- Closes the left edge of a flat vacuum box and guides the wheeled carriage that lifts the valve's gate. 60 a year.
- Datums: the box's centre plane, midway between walls 110 mm apart; its vertical centreline; its lower end. The box is 460 mm wide and 855 mm high. Walls and end pieces are welded on.
- Wheels, 28 × 15 mm, roll with their axles 27 mm behind the centre plane and their inner faces 200.7 mm from the centreline. The upper one rises to 790 mm.
- Side rollers, 28 mm, turn 187 mm from the centreline, 0.3 to 15.3 mm behind the centre plane, and need 1 mm of play.
- Shut, two wheels press rearward with 5.8 kN each on hard shoes, 60 × 20 × 4 mm, centred at 132.5 and 352.5 mm. Each shoe has two M4 screws 44 mm apart.
- A 426 mm gate passes in front of the centre plane.
- The carriage enters from above.
- One atmosphere outside, 1e-8 mbar inside, 150 °C bake.

The bar must be both a vacuum wall and a rail. I mill both from one 304L bar, because separately welded rails would add joints that trap gas.

- **Web:** 7 mm thick. Over 110 mm the atmosphere gives 0.1013 × 110² / 8 / (7² / 6) = 19 MPa. Both long outer edges are bevelled 5 mm for a weld right through.
- **Lips:** two, reaching 28 mm in from the outside, with 28.8 mm between them, so a wheel has 0.8 mm of play. The side rollers run on the front lip's crest.
- **Track:** the rear lip is 12 mm thick, with 8 mm left behind each shoe. Even without the feet below, and if only that 66 mm length works, 5,800 × 14.7 / (66 × 8² / 6) = 121 MPa, below the 130 MPa or so at which 304L yields at 150 °C.
- **Feet:** without them, the track's moment goes on into the 7 mm web, nearly all of it through the short stretch beside the rear wall, which is much the stiffer way. Taken to the middle of the web, over the same 66 mm, that is 5,800 × 18.2 / (66 × 7² / 6) = 196 MPa, half as much again as the yield. So the track has a foot behind each shoe, 2 mm high, 6 mm wide and 40 mm long, along its free edge, where a 4 mm fillet welds it to the wall. The feet run from 100 to 140 mm and from 332 to 372 mm up, so that they and their fillets clear the rear port's vacuum weld, a 432 mm ring centred 235 mm up. The wheel's load then goes straight into the wall, 3.3 mm from the middle of the foot's width, which leaves the web 5,800 × 3.3 / (66 × 7² / 6) = 36 MPa. The lower wheel stands only 7.5 mm below the upper end of its foot; if just the 15 mm about the wheel bear, that is 5,800 / (15 × 6) = 64 MPa. The foot's other three sides are not welded, so the joint traps no gas and the gap stays open around it.
- **Gap:** but for its feet, the track stands 2 mm off the wall, so the space rinses clean.
- **Shoe pockets:** 66 mm long with 3 mm corners, which clear the square ends of the shoes.
- **Ends:** the lips taper, and the slot widens at the top to lead the wheels in.

The model, in CadQuery:

```python
"""Side bar left. The wheels run between the track and the rail; the side rollers run on the rail's crest.

x runs inward from the box's outer face, 230 mm from its centreline; y runs rearward from its centre plane; z runs up from its lower end.
"""

from math import radians, sin
import cadquery as cq

FLANGE_D = 510
PORT_Z = FLANGE_D / 2
BOTTOM_Z = PORT_Z - 235
TOP_Z = PORT_Z + 620
CAVITY = 110
WEB_T = 7
WELD_BEVEL = 5
SIDE_L = TOP_Z - BOTTOM_Z
LIP_H, TRACK_T, TRACK_GAP = 28, 12, 2  # the side bar's two lips; the rear one, the track, stands off the wall and rinses clean
TAPER_L, FUNNEL_L, FUNNEL = 30, 45, 6  # the lips lead the carriage in
TRACK_Y = CAVITY / 2 - TRACK_GAP - TRACK_T
SHOE_L, SHOE_W, SHOE_T, SHOE_R, SHOE_SCREWS = 60, 20, 4, 3, 44  # hard inserts in the track under the shut wheels
SHOE_X = LIP_H - SHOE_W / 2
FOOT_L, FOOT_W = 40, 6  # the track's feet behind the shoes, welded to the wall along the free edge only
FOOT_Z = [120, 352]  # clear of the rear port's vacuum weld
TOGGLE_Z = 110
TOGGLE_L = 54
LEAN = 8  # degrees that the toggles, the short links between carriage and gate, lean when shut
WHEEL_D = 28
TRACK_PLAY = 0.8
AXLE_Y = TRACK_Y - WHEEL_D / 2
BACK_Z = PORT_Z + TOGGLE_L * sin(radians(LEAN))
SHOE_Z = [round(BACK_Z + side * TOGGLE_Z - BOTTOM_Z, 1) for side in (-1, 1)]
RAIL_W = AXLE_Y - WHEEL_D / 2 - TRACK_PLAY

lips = (
    cq.Workplane("XZ")
    .polyline([(WEB_T, TAPER_L), (LIP_H, 2 * TAPER_L), (LIP_H, SIDE_L - TAPER_L), (WEB_T, SIDE_L)])
    .close()
    .extrude(-TRACK_Y - TRACK_T)
)
channel = (
    cq.Workplane("YZ")
    .polyline([(RAIL_W, 0), (TRACK_Y, 0), (TRACK_Y, SIDE_L - FUNNEL_L), (TRACK_Y + FUNNEL, SIDE_L),
               (RAIL_W - FUNNEL, SIDE_L), (RAIL_W, SIDE_L - FUNNEL_L)])
    .close()
    .extrude(LIP_H)
)
shoes = (
    cq.Workplane("YZ")
    .pushPoints([(TRACK_Y, z) for z in SHOE_Z])
    .rect(2 * SHOE_T, SHOE_L + 2 * SHOE_R)
    .extrude(LIP_H)
    .edges("|X")
    .fillet(SHOE_R)
)
screws = (
    cq.Workplane("ZX", origin=(0, CAVITY / 2, 0))
    .pushPoints([(z + side * SHOE_SCREWS / 2, SHOE_X) for z in SHOE_Z for side in (-1, 1)])
    .circle(4 / 2)
    .extrude(-(TRACK_GAP + TRACK_T))
)
feet = (
    cq.Workplane("XZ", origin=(0, CAVITY / 2, 0))
    .pushPoints([(LIP_H - FOOT_W / 2, z) for z in FOOT_Z])
    .rect(FOOT_W, FOOT_L)
    .extrude(TRACK_GAP)
)
web = (
    cq.Workplane("XY")
    .box(WEB_T, CAVITY, SIDE_L, centered=(False, True, False))
    .faces("<X")
    .edges("|Z")
    .chamfer(WELD_BEVEL)
)

result = lips.cut(channel).cut(shoes).cut(screws).union(web).union(feet)
```
